An air piston of 60 mm bore stops at both ends of its stroke, and each stop needs a cushion. That makes two per valve, 600 a year.

Both ends have a round recess, 50 mm in diameter and 2.5 mm deep, facing the piston. A 40 mm rod passes through the upper one. The piston's face is flat there from 40 to 53 mm diameter at the top, and beyond 50 mm at the bottom.

The piston may rest on the cushion with 0.6 MPa behind it, 1.7 kN. When air is let in on the cushion's side, it must reach the piston's whole face at once, or the valve starts late. The cushion must not come loose. Conditions: dry or lightly oiled air, below 50 °C.

A flat ring does the job at both ends, so I cut it from 3 mm polyurethane sheet of 95 Shore A, which needs no mould. It is bonded into the recess.

The outside is 49.5 mm, to drop into the 50 mm recess. The inside is 41 mm, which keeps 0.5 mm clear of the rod. In a recess 2.5 mm deep the ring stands 0.5 mm proud and meets the piston first.

A closed ring would seal off the middle of the piston's face when the piston rests on it. I leave a 12 mm gap in the ring, so air passes to the inside straight away.

About 550 mm² remains to carry the piston: 1,700 / 550 = 3.1 MPa, a moderate pressure for polyurethane.

The hardness matters, because air gets to the gap only over the recess's rim, and the ring must stay proud under load. At 95 Shore A the modulus is about 40 MPa, so the ring gives 3.1 / 40 × 3 = 0.23 mm and about 0.27 mm stays open. A sheet of 80 Shore A, at about 10 MPa, would squeeze flush and shut the air off.

CAD program (OpenSCAD, mm):

```openscad
// Bumper. The gap lets air reach the whole face of a piston that sits on it.

$fn = 192;

BUMPER_OD = 49.5;
BUMPER_ID = 41;
BUMPER_T = 3;
BUMPER_GAP = 12;

eps = 0.01;

module hoop(d0, d1, z0, z1) {
    translate([0, 0, z0])
        linear_extrude(z1 - z0)
            difference() {
                circle(d = d1);
                circle(d = d0);
            }
}

difference() {
    hoop(BUMPER_ID, BUMPER_OD, 0, BUMPER_T);
    translate([-BUMPER_GAP / 2, 0, -eps])
        cube([BUMPER_GAP, BUMPER_OD, BUMPER_T + 2 * eps]);
}
```
